Boards are clamped against this plate in a robot's gripper. It lies on two jaw arms and carries a glued rubber pad on its other face.

- Distances ahead count from the wrist centre. The arms are 12 thick, with 120 clear between them, and support the plate as far as 804.
- Each arm has M5 threads in the middle of its edge, at 420, 520 and 620.
- The beam's front is at 337; the plate stays clear of it.
- Stacks are up to 350 deep and must be held over their full depth.
- Clamping force 2,000 N, sometimes on one narrow board midway between the arms
- Nothing may stand proud under the pad.
- Fitters handle the edges with bare hands.
- Quantity: 600 a year

The hard case is one narrow board midway between the arms. Spread along a board 350 mm deep, 2,000 N is 5.7 N/mm; over a 120 mm span that gives 171 N·mm per millimetre, and 41 MPa in a plate 5 mm thick. 6061-T6 has ample margin, and the plate stays light at the far end of the arm.

It is laser-cut to 413 × 180 mm. That covers a 350 mm stack with some freedom in placing it, begins 58 mm ahead of the beam, and runs 18 mm past each arm.

Six countersunk M5 screws, in two rows 132 mm apart, meet the middle of the arms' edges. Their heads sink flush and leave the pad a flat bed. There are none beyond 620, because clamping presses the plate onto the arms. Corners are rounded to 5 mm, and both faces are chamfered 0.5 mm all round for the hands that fit it.

CAD program (CadQuery, mm):

```python
"""Fixed jaw plate."""

import cadquery as cq

EDGE_BREAK = 0.5  # on cut edges that a hand meets
CLEAR = {3: 3.4, 4: 4.5, 5: 5.5, 6: 6.6, 8: 9, 10: 11, 12: 13.5, 16: 17.5, 20: 24}
BEAM_INSIDE = 72
TINE_T = 12
JAW_T = 5
JAW_HALF = 90
MOUNT_HALF = BEAM_INSIDE - TINE_T
JAW_ROOT = 395
JAW_TIP = 808

JAW_BOLT_X = (420, 520, 620)

half = MOUNT_HALF
m = 5
screw_holes = [(x, side * (half + TINE_T / 2)) for x in JAW_BOLT_X for side in (-1, 1)]

plate = (
    cq.Workplane("XY")
    .center((JAW_ROOT + JAW_TIP) / 2, 0)
    .rect(JAW_TIP - JAW_ROOT, 2 * JAW_HALF)
    .extrude(JAW_T)
    .edges("|Z")
    .fillet(5)
    .faces("|Z")
    .edges()
    .chamfer(EDGE_BREAK)
)

result = (
    plate.faces(">Z")
    .workplane(origin=(0, 0, JAW_T))
    .pushPoints(screw_holes)
    .cskHole(CLEAR[m], 2.24 * m, 90)
)
```
